Each cabinet stands on two of these, one under each end, running front to back and carrying two legs. That makes 4,000 a year. Zero is the middle of the upper face.

Above lie two cross rails, covering 100 to 178 mm in front of zero and 103 to 173 mm behind. They have pilot holes for 4 x 35 mm countersunk screws, 132 mm from zero in both directions and 27 mm to either side; 13 mm of each screw should enter the rail.

The legs are 127 mm in front and behind. Each has a flat top 42 mm across and an M8 bolt standing out 20 mm. The bolt runs into a tee nut with a 22 mm flange 1.5 mm thick and a 9.8 mm barrel, 15 mm long overall. Legs must come off while the screws stay in.

On an uneven floor one leg takes 350 N. Room: 340 x 90 x 25 mm. It can be seen from a low bed, beside dark legs.

Maple is hard enough for the nut's prongs and the leg's seat, and it takes a stain to match the legs. The leg's 350 N bears on about 1,300 mm², or 0.27 MPa.

The thickness is 22 mm, which leaves 35 - 22 = 13 mm of screw for the rail. Each nut goes in from above, so the bolt pulls its flange into the wood. A seat 23 mm across and 2 mm deep sinks the flange 0.5 mm below the face, clear of the rail. The hole below it is 10 mm, and 13.5 mm of the bolt's thread engages.

At 320 x 80 mm, the screws are 13 mm from the long edges, over three diameters. Their 8 mm heads are countersunk in the lower face and clear the leg's rim by 2.5 mm, so neither hides the other.

The blank is sawn, bored from above, then drilled in a jig from below.

The model, in FreeCAD:

```python
"""Cleat, with x to the rear; z = 0 is its lower face, 22 mm below the brief's zero."""

import FreeCAD as App
import Part
from FreeCAD import Vector

LEG_Y = 127
CLEAT_L, CLEAT_W, CLEAT_T = 320, 80, 22
NUT_HOLE_D, NUT_SEAT_D, NUT_SEAT_DEEP = 10, 23, 2  # for the M8 tee nut
CLEAT_SCREW_X, CLEAT_SCREW_Y = 27, 132  # from the cleat's middle
SCREW_D = 4
SCREW_HOLE_D = 4.5
CLEAT_HOLES = [(x, y) for x in (-CLEAT_SCREW_Y, CLEAT_SCREW_Y) for y in (-CLEAT_SCREW_X, CLEAT_SCREW_X)]

cleat = Part.makeBox(CLEAT_L, CLEAT_W, CLEAT_T, Vector(-CLEAT_L / 2, -CLEAT_W / 2, 0))

for x in (-LEG_Y, LEG_Y):
    cleat = cleat.cut(Part.makeCylinder(NUT_HOLE_D / 2, CLEAT_T, Vector(x, 0, 0)))
    cleat = cleat.cut(Part.makeCylinder(NUT_SEAT_D / 2, NUT_SEAT_DEEP, Vector(x, 0, CLEAT_T - NUT_SEAT_DEEP)))

for x, y in CLEAT_HOLES:
    cleat = cleat.cut(Part.makeCylinder(SCREW_HOLE_D / 2, CLEAT_T, Vector(x, y, 0)))
    cleat = cleat.cut(Part.makeCone(SCREW_D, 0, SCREW_D, Vector(x, y, 0)))

result = cleat
Part.show(result)
```
